The main shaft of a hand-worked disconnector must not wander endways. At its driven end a collar, fixed to the shaft, has to stop it against the bearing; a different part does this at the far end.

The shaft is ground to 34.9 mm. The bearing has a bronze bush, 39 mm outside, pressed into a steel ring 62 mm across. Their outer ends are flush, and so are the ring's screws. The collar should stand 0.5 mm off that face. The welded frame varies in length, so the collar's place on the shaft is found at assembly, and the shaft can still be machined then.

The operating lever's hub begins 61 mm outside the bearing's face. The frame's foot lies 32 mm below the shaft's centre.

The operating rod can pull at a slant. Take its whole 600 N as the end load. The shaft turns 89 degrees, a few times a month, indoors. Yearly need: 300.

At 45 mm outside, the collar reaches past the 39 mm bush and lands on the steel ring too. A collar no larger than the bush would push on the bush alone, which only its press fit holds.

It is turned from S235 tube, 16 mm long, with a 35 mm bore that slides on the ground shaft. The edges are chamfered by 0.5 mm.

A 6 mm spring pin through collar and shaft takes the end load. Its hole crosses the middle of the length and leaves 5 mm of metal on either side. The collar is drilled beforehand and the shaft at assembly, with the 0.5 mm gap set, so the frame's length does not matter.

The pin is held in two walls 5 mm thick. Each takes 300 N on 5 x 6 mm, or 10 MPa. The outside clears the frame's foot by 9.5 mm.

CAD program (OpenSCAD, mm):

```openscad
// Retaining collar.

$fn = 96;

shaft_d = 35;
collar_d = 45;
collar_length = 16;
collar_pin_d = 6;
collar_pin_at = 8;
collar_edge = 0.5;
eps = 0.01;

module tube(outside, bore, length, edge) {
    ro = outside / 2;
    ri = bore / 2;
    rotate_extrude()
        polygon([
            [ri + edge, 0],
            [ro - edge, 0],
            [ro, edge],
            [ro, length - edge],
            [ro - edge, length],
            [ri + edge, length],
            [ri, length - edge],
            [ri, edge]
        ]);
}

module collar(outside, bore, length, pin_d, pin_at) {
    difference() {
        tube(outside, bore, length, collar_edge);
        translate([0, 0, pin_at])
            rotate([90, 0, 0])
                cylinder(d = pin_d, h = outside + 2 * eps, center = true);
    }
}

collar(collar_d, shaft_d, collar_length, collar_pin_d, collar_pin_at);
```
